A drive carrier slides in its bay on two side rails; design the right one. x counts outward from the carrier's steel wall, y back from the front, z up from the underside.

- The bay's mouth is at x 2.95; the body should end near x 2.45. Height 16.5. A cover ends at y 38 down to z 15; below that its end leans forward, to y 37.2 at z 0. The backplane is at y 228.
- The wall, 0.6 thick and 15.3 high, has seven tabs, 4.8 long from the root and open to the rear, with 1.1 under them: roots at y 44, 104, 176 (z 4.5, 4 wide) and 58, 121, 166, 211 (z 11.4, 2.6 wide). The rail slides 3 forward under them. A 2.8 hole at y 94, z 4 can lock it.
- The drive's side is at x -4.2, with M3 holes at z 4.5, y 76, 114.5, 127, 152.6, 191.1 and 203.6. The wall is open round them, 4.3 forward, 7.3 back, up to z 7.8. M3 x 8 countersunk screws enter 2 to 3.
- A bay rib, 2 high, reaches in to x 1.45 at z 14.1, behind y 48.
- UL 94 V-0; 200,000 a year.

The rail has to slide, space the drive and lock without a fastener, so I mould it in PC-ABS V0, drawn sideways. Ledges 1.1 mm thick run under the wall's tabs. A 12 x 3 mm arm carries a 2.6 mm peg that drops into the wall's hole. Lifting the peg 0.6 mm strains the arm about 1.5 x 1.1 x 0.6 / 10.5² = 0.9%, which this plastic takes.

Six blocks of 8 x 6 mm reach 4.2 mm inward to the drive. The screw heads sit 0.7 mm below the outer face, so an M3 x 8 passes 5.95 mm of plastic and enters the drive 2.05 mm.

A groove 2.2 mm high and 1.35 mm deep, open at the rear, clears the bay's rib. The rear end tapers by 0.8 mm over 5 mm to find the mouth. A nib 0.5 mm proud near the front takes up the side play. A lip over the wall's top edge closes the joint along most of the rail.

CAD program (CadQuery, mm):

```python
"""Right rail."""

import cadquery as cq
from math import radians, sqrt, tan

BODY = 80.5
HEIGHT = 16.5
MID = HEIGHT / 2
WALL = 1.5
PLAY = 0.2  # between pieces that turn, slide or snap together
DRAFT = 1
SHUT_OFF = 3
SLOPE, SHUT_SLOPE = tan(radians(DRAFT)), tan(radians(SHUT_OFF))
TRAY_IN, POCKET, COLLAR_H = 37.2, 70.1, 0.7  # the drive lies between the right rail's blocks and collars in the left wall
DRIVE_X = POCKET / 2 + COLLAR_H - TRAY_IN
SCREW_ALONG = 76.6
SCREW_UP = 3
SCREW_HOLE = 3.3
SCREW_HEAD = 6.4
SCREW_CONE, RIGHT_SINK = (SCREW_HEAD - SCREW_HOLE) / 2, 0.7  # M3 x 3.5 below, x 6 on the left and x 8 on the right enter 2 to 2.3
SCREW_Y = [y + step for y in (76, 114.5, 127) for step in (0, SCREW_ALONG)]
SHEET = 0.6
TRAY_OUT = TRAY_IN + SHEET
SIDE_TOP = 15.3
SEAT_H = 0.9
SIDE_SCREW_Z = SHEET + SEAT_H + SCREW_UP
LANCE_L, LANCE_H = 5.5, 1.7  # tabs of the walls, under which the rails slide
LANCE_REACH = LANCE_L - (sqrt(2) - 1) * LANCE_H
LANCES = [*[(y, SIDE_SCREW_Z, 4) for y in (44, 104, 176)], *[(y, 11.4, 2.6) for y in (58, 121, 166, 211)]]  # root, height, width
RAIL, LEDGE, LEDGE_LEAD, SLIDE = BODY / 2 - TRAY_OUT, LANCE_H - SHEET, 0.3, 3
RAIL_END, RAIL_LEAD = 224, (5, 0.8)  # the ends lead the tray into the bay
LIP_Z, LIP_Y = SIDE_TOP + PLAY, (57, 212)
BLOCK, BLOCK_R, BLOCK_H = (8, 6), 1, TRAY_OUT - DRIVE_X - POCKET / 2
SNAP_Y, SNAP_Z, SNAP_ARM, SNAP_GAP, SNAP_D = 94, 4, (12, 3), 1, 2.6
GROOVE_Y = 46  # the right rail's groove takes a rib of the bay, which stops a carrier that is upside down
NIB, NIB_D, NIB_H = (42, 15), 2.4, 0.5
PIPE = (1.4, 2)
CHANNEL_Z = (8.7, 14.1)
CHANNEL = (PIPE[0] + PLAY / 2, PIPE[1] + PLAY)
REAR_Y = 38
ROOF = HEIGHT - WALL
RAIL_Y = REAR_Y + 0.3


def slab(x, y, z):
    """A box between three pairs of limits."""
    return cq.Workplane(origin=(x[0], y[0], z[0])).box(x[1] - x[0], y[1] - y[0], z[1] - z[0], centered=False)


def rail_bar(front):
    """What both rails share, behind the outline `front` of (y, z); x = 0 lies on the tray's wall and +x points outward."""
    lead, drop = RAIL_LEAD
    length, width = SNAP_ARM
    rail = (
        cq.Workplane("YZ")
        .polyline([*front, (RAIL_END - lead, 0), (RAIL_END, drop), (RAIL_END, HEIGHT - drop), (RAIL_END - lead, HEIGHT), (RAIL_Y, HEIGHT)])
        .close()
        .extrude(RAIL)
    )
    corner = (
        cq.Workplane("XY")
        .polyline([(RAIL, RAIL_END - lead), (RAIL, RAIL_END), (RAIL - drop, RAIL_END)])
        .close()
        .extrude(HEIGHT)
    )
    nib = cq.Workplane("YZ", origin=(RAIL, 0, 0)).moveTo(*NIB).circle(NIB_D / 2).extrude(NIB_H, taper=45)
    rail = rail.cut(corner).union(slab((-SHEET, 0), LIP_Y, (LIP_Z, HEIGHT))).union(nib)
    # Each lance comes through a window, and a ledge with a lead-in slides under it without play
    for y, z, tab in LANCES:
        start, edge, end = y - SLIDE - 0.3, y + LANCE_REACH - SLIDE + 0.3, y + LANCE_REACH + 0.5
        window = (
            cq.Workplane("XY", origin=(0, 0, z))
            .polyline([(0, start), (RAIL, start), (RAIL, end), (LEDGE, end), (LEDGE, edge + 0.8), (LEDGE - LEDGE_LEAD, edge), (0, edge)])
            .close()
            .extrude(max(tab + PLAY, CHANNEL_Z[1] - CHANNEL_Z[0] - CHANNEL[1]) / 2, both=True)
        )
        rail = rail.cut(window)
    # Snap arm; its peg drops into the wall and keeps the rail from sliding back
    arm, low, high = (SNAP_Y + width / 2 - length, SNAP_Y + width / 2), SNAP_Z - width / 2, SNAP_Z + width / 2
    peg = cq.Workplane("YZ").moveTo(SNAP_Y, SNAP_Z).circle(SNAP_D / 2).extrude(-SHEET)
    return (
        rail.cut(slab((0, RAIL), (arm[0], arm[1] + SNAP_GAP), (low - SNAP_GAP, high + SNAP_GAP)))
        .union(slab((0, LEDGE), arm, (low, high)))
        .union(peg)
    )


def side_screw_holes(head):
    """Countersunk M3 clearance holes through a rail, the heads' tops at x = `head`; SFF-8201"""
    r, rim = SCREW_HOLE / 2, SCREW_HEAD / 2
    hole = (
        cq.Workplane("XY")
        .polyline([(head + 1, 0), (head + 1, rim + SLOPE), (head, rim), (head - SCREW_CONE, r), (-BLOCK_H, r + BLOCK_H * SLOPE), (-BLOCK_H, 0)])
        .close()
        .revolve(360, (0, 0, 0), (1, 0, 0))
    )
    holes = cq.Workplane("XY")
    for y in SCREW_Y:
        holes = holes.add(hole.translate((0, y, SIDE_SCREW_Z)))
    return holes.combine()


def rail_groove(z, start, depth):
    return slab(depth, (start, RAIL_END), (z - CHANNEL[1] / 2, z + CHANNEL[1] / 2))


def right_coring():
    return slab((0, CHANNEL[0]), (0, RAIL_END - RAIL_LEAD[0]), (MID, CHANNEL_Z[0] + CHANNEL[1] / 2))


# Blocks reach through the wall and fill the room beside the drive
blocks = (
    cq.Workplane(cq.Plane((0, 0, SIDE_SCREW_Z), (0, 1, 0), (-1, 0, 0)))
    .pushPoints([(y, 0) for y in SCREW_Y])
    .placeSketch(cq.Sketch().rect(*BLOCK).vertices().fillet(BLOCK_R).reset())
    .extrude(BLOCK_H, taper=DRAFT)
)

result = (
    rail_bar([(RAIL_Y, ROOF), (RAIL_Y - ROOF * SHUT_SLOPE, 0)])
    .union(blocks)
    .cut(side_screw_holes(RAIL - RIGHT_SINK))
    .cut(right_coring())
    .cut(rail_groove(CHANNEL_Z[1], GROOVE_Y, (LEDGE, RAIL)))
)
```
